This plate joins a steered wheel's yoke to its kingpin and must pass on 800 N m of tilting moment about the y axis and 150 N m of steering torque. With the origin on the kingpin's axis, x toward the bed and y toward the robot's middle, it rests on two 45 mm wide bars along x, centred at y = −88.5 and +150.5 with their tops 9 mm below the plate's top face, and takes M8 screws into each at x = −99.5, −16.5, 66.5 and 149.5; on top sits the kingpin's 98 mm flange, with a 39.9 mm pilot 6 mm long, eight M8 threads on a 76 mm circle starting at 22.5°, and a hole for an 8 mm dowel at x = −40, while a stop screws on with M8 at y = 70. Covers leave x from −122 to 172 and y from −111 to 173, another plate's edge lies 12.5 mm below the top face, and ten are needed a year, for muddy work.

The tilting moment sets the thickness. The bars lie across its axis, so it twists the plate on its way from the flange to them. It is 293 mm wide and 12 mm thick, but only 9 mm over the bars. Even if one side took all of the moment, the shear there would be 3 × 800,000 / (293 × 9²) = 101 MPa, which 6061-T6 bears.

Twelve millimetres also clears the edge below by 0.5. Over the bars two rebates, 45 mm wide and open at the plate's edges, leave 9 mm.

The blank is laser-cut to 293 x 283 mm. The rebates and the 40 mm pilot bore are milled. The flange's eight screws come from below, in countersinks, so no head hangs under the plate. A dowel in a reamed hole carries the steering torque: 150 / 0.04 = 3.75 kN.

The model, in CadQuery:

```python
"""Mirrored yoke top. Once mirrored, it has the kingpin's axis at x = -175, y = 0 and its top face at z = 6. The ties are the two bars under it."""

import cadquery as cq

RAIL = 45
SKIN = 3
EDGE = SKIN + RAIL / 2
CLEAR = {3: 3.4, 4: 4.5, 5: 5.5, 6: 6.6, 8: 9, 10: 11, 12: 13.5}
RAIL_PLAY = 0.5
INSET = SKIN + RAIL_PLAY
BOX_W = 300
COLUMNS = (EDGE, BOX_W - EDGE)
KING_A = 175
KING_D = 40
KING_PCD = 76
KING_BOLTS = 8
DOWEL_D = 8
DOWEL_R = 40
COUNTERSINK = 18
PUCK_R = 70
YOKE_L = 290
LEG_R = 114
YOKE_PLATE, YOKE_LIP = 12, 9  # between the ties and over them
YOKE_BACK = YOKE_L - LEG_R
YOKE_TIES = (EDGE - LEG_R, YOKE_BACK - EDGE)


def grid(xs, ys):
    return [(x, y) for x in xs for y in ys]


def spaced(first, last, count):
    return [first + (last - first) * k / (count - 1) for k in range(count)]


YOKE_TOP_SCREWS = grid(spaced(*COLUMNS, 4), YOKE_TIES)


def make_yoke_top():
    """Thick where it takes the kingpin's moment, and rebated where it lies on the ties. A dowel carries the steering torque"""
    underside = cq.Plane(origin=(KING_A, 0, -YOKE_PLATE / 2), xDir=(1, 0, 0), normal=(0, 0, -1))
    rebates = (
        cq.Workplane("XY", origin=(0, 0, -YOKE_PLATE / 2))
        .pushPoints([(BOX_W / 2, u) for u in YOKE_TIES])
        .box(BOX_W, RAIL + 2 * RAIL_PLAY, YOKE_PLATE - YOKE_LIP, centered=(True, True, False))
    )
    return (
        cq.Workplane("XY", origin=(BOX_W / 2, YOKE_BACK - YOKE_L / 2, 0))
        .box(BOX_W - 2 * INSET, YOKE_L - 2 * INSET, YOKE_PLATE)
        .edges("|Z")
        .fillet(2)
        .faces(">Z")
        .workplane(origin=(0, 0, 0))
        .pushPoints(YOKE_TOP_SCREWS)
        .hole(CLEAR[8])
        .pushPoints([(KING_A, 0)])
        .hole(KING_D)
        .pushPoints([(KING_A + DOWEL_R, 0)])
        .hole(DOWEL_D)
        .pushPoints([(KING_A, PUCK_R)])
        .hole(8)
        .cut(rebates)
        .copyWorkplane(cq.Workplane(underside))
        .polarArray(KING_PCD / 2, 180 / KING_BOLTS, 360, KING_BOLTS)
        .cskHole(CLEAR[8], COUNTERSINK, 90)
    )


result = make_yoke_top().mirror("YZ")
```
